This part holds the input gear's shaft in a helicopter's tail gearbox, and keeps the oil from running forward into the boom. Along the shaft, forward from the point where input and output axes cross, the gearbox case has a 60 mm bore from 12 mm to its end face at 80 mm, with four radial 5.5 mm holes at 60 mm, and it sits in a boom tube of 66 mm bore; the gear's shaft takes two 15 x 32 x 9 mm ball bearings, one against a shoulder at 34 mm and one ending at 83 mm, and a 15 x 26 x 7 mm seal, while a coupling turns from 85 mm on. The gear overhangs with its teeth at about 20 mm, carries up to 10 Nm at 4,000 rpm, and 30 assemblies are built a year.

With 10 Nm the teeth push with about 490 N, outside both bearings. Their centres lie 40 mm apart, so the nearer one takes 490 x 58 / 40 = 710 N, well within its rating. Both seats must be in line, so the neck is turned from 6061 in one piece.

The outside is 59.97 mm for the case's bore. A flange 65 mm across and 3 mm thick stops against the case's end, passes inside the boom tube, and ends 2 mm short of the coupling. The seal's seat starts just behind the first bearing, so only that bearing stands in the oil. An O-ring groove around the outside shuts the other way out.

Four radial M5 threads meet the case's holes. They are blind: about 3 mm of wall remains to the 24 mm bore.

The part in CadQuery (millimetres):

```python
"""Tail neck."""

import cadquery as cq

PITCH = {3: 0.5, 4: 0.7, 5: 0.8, 6: 1, 8: 1.25, 10: 1.5, 12: 1.75, 14: 2, 16: 2}  # ISO 261 coarse threads
N7 = -0.02
LEAD = 0.5


def groove(d, floor, z, width):
    return [(d, z), (floor, z), (floor, z + width), (d, z + width)]


BOOM_D = 70
RING_GROOVE = 3.4
NECK_SCREWS_AT = -60
NECK_END = 83
NECK_SEAL_AT = 44
NECK_RING_AT = 42
NECK = [(32 + N7, 34), (59.97, 34), *groove(59.97, 56, NECK_RING_AT - RING_GROOVE / 2, RING_GROOVE), (59.97, 80), (65, 80), (65, NECK_END), (32 + N7, NECK_END), (32 + N7, 74),
        (24, 74), (24, NECK_SEAL_AT + 7), (26, NECK_SEAL_AT + 7), (26, 43), (32 + N7, 43)]


def tap(plane, m, depth):
    """Blind threads, with the core hole running on under them."""
    thread = cq.Workplane(plane).circle(m / 2).extrude(-depth)
    core = cq.Workplane(plane).circle((m - PITCH[m]) / 2).extrude(-(depth + 3 * PITCH[m]))
    return thread.union(core)


neck = (
    cq.Workplane("XZ")
    .polyline([(d / 2, z) for d, z in NECK])
    .close()
    .revolve(360, (0, 0, 0), (0, 1, 0))
)
neck = neck.faces(">Z").edges().chamfer(LEAD)
neck = neck.faces("<Z").edges(cq.selectors.RadiusNthSelector(0)).chamfer(LEAD)
neck = neck.faces("<Z").edges(cq.selectors.RadiusNthSelector(-1)).chamfer(1)

screw = tap(cq.Plane.named("YZ", origin=(BOOM_D / 2, 0, -NECK_SCREWS_AT)), 5, 17.5)
for angle in (0, 90, 180, 270):
    neck = neck.cut(screw.rotate((0, 0, 0), (0, 0, 1), angle))

result = neck
```
